- Carries a cable clamp on the outer side of a robot's right-hand gas spring, from a pad on the right of the swinging link behind it. The harness must pass outside the spring.
- Datum: middle of two M6 threads, 56 mm apart vertically, in the pad's face. The link is taken as upright.
- The spring is 104 mm across at its widest. Its axis runs 90 mm out from the face and rocks fore and aft, never coming nearer than 51 mm ahead of the datum.
- Clamp: 72 × 24 mm, two M6 screws 56 apart. Its foot lies 152 mm out, 80 ahead and 145 below the datum, and looks outward. The cable rises through it leaning 42° backward.
- Load: 50 N in any direction from the moving harness.
- 500 a year.

The spring stands between the pad and the clamp, so the stay has to reach round it like a hook. Two right-angle bends the same way do that: out from the pad behind the spring, then forward across its outer side. The rear leg keeps nearly 30 mm from the spring at its closest, and the outer leg passes it by 4 mm.

It is one laser-cut blank of 6 mm S355. The outer leg isn't straight: it slants down and forward as a tongue 78 mm wide that ends under the clamp, square to the cable's 42° lean. The angle is cut into the blank, so two bends are enough.

The clamp's M6 screws thread into the 6 mm sheet. With 50 N at about 180 mm, the first bend sees some 20 MPa, so thickness is set by the thread and by stiffness, not by strength. Powder coat finishes it.

The model, in CadQuery:

```python
"""Link stay. The origin is the datum in the pad's face: x runs backward, y down and z outward."""

import math
import cadquery as cq

CLEARANCE = {3: 3.4, 4: 4.5, 5: 5.5, 6: 6.6, 8: 9, 10: 11, 12: 13.5, 16: 17.5, 20: 22}
CLAMP_SPAN = 56

# The bent strip
t, radius, half, foot = 6, 10, 38, 14
legs = (20, 120)

# The last leg's corners (x, y, radius), and the clamp's seat on it (along, across, turned)
tip = [(0, -half, 0), (36, -half, 10), (36, 20, 30), (139, 130, 6), (81, 182, 6), (2, 92, 20), (2, half, 0), (0, half, 0)]
along, across, turn = 100, 145, 228

outer = radius + t
low, high = outer, outer + legs[1]  # heights of the bends' centres
top = high + outer
bend = legs[0]
c = math.cos(math.radians(45))

# Foot, upright leg and both bends, drawn from the side
strip = (
    cq.Workplane("XZ")
    .moveTo(-foot, 0)
    .lineTo(bend, 0)
    .threePointArc((bend + outer * c, low - outer * c), (bend + outer, low))
    .lineTo(bend + outer, high)
    .threePointArc((bend + outer * c, high + outer * c), (bend, top))
    .lineTo(bend, top - t)
    .threePointArc((bend + radius * c, high + radius * c), (bend + radius, high))
    .lineTo(bend + radius, low)
    .threePointArc((bend + radius * c, low - radius * c), (bend, t))
    .lineTo(-foot, t)
    .close()
    .extrude(half, both=True)
    .edges("|Z").edges("<X").fillet(6)
)

# The last leg runs back over the foot
tip_plane = cq.Plane(origin=(bend, 0, top), xDir=(-1, 0, 0), normal=(0, 0, -1))
plate = cq.Workplane(tip_plane).polyline([(x, y) for x, y, _ in tip]).close().extrude(t)
for x, y, r in tip:
    if r:
        corner = cq.selectors.NearestToPointSelector((bend - x, y, top - t / 2))
        plate = plate.edges("|Z").edges(corner).fillet(r)

# Screw holes in the foot and in the clamp's seat
foot_holes = cq.Workplane("XY").rarray(1, CLAMP_SPAN, 1, 2).circle(CLEARANCE[6] / 2).extrude(t)
seat_holes = (
    cq.Workplane(tip_plane)
    .transformed(offset=(along, across, 0), rotate=(0, 0, turn))
    .rarray(1, CLAMP_SPAN, 1, 2)
    .circle(6 / 2)
    .extrude(t)
)

result = strip.union(plate).cut(foot_holes).cut(seat_holes)
```
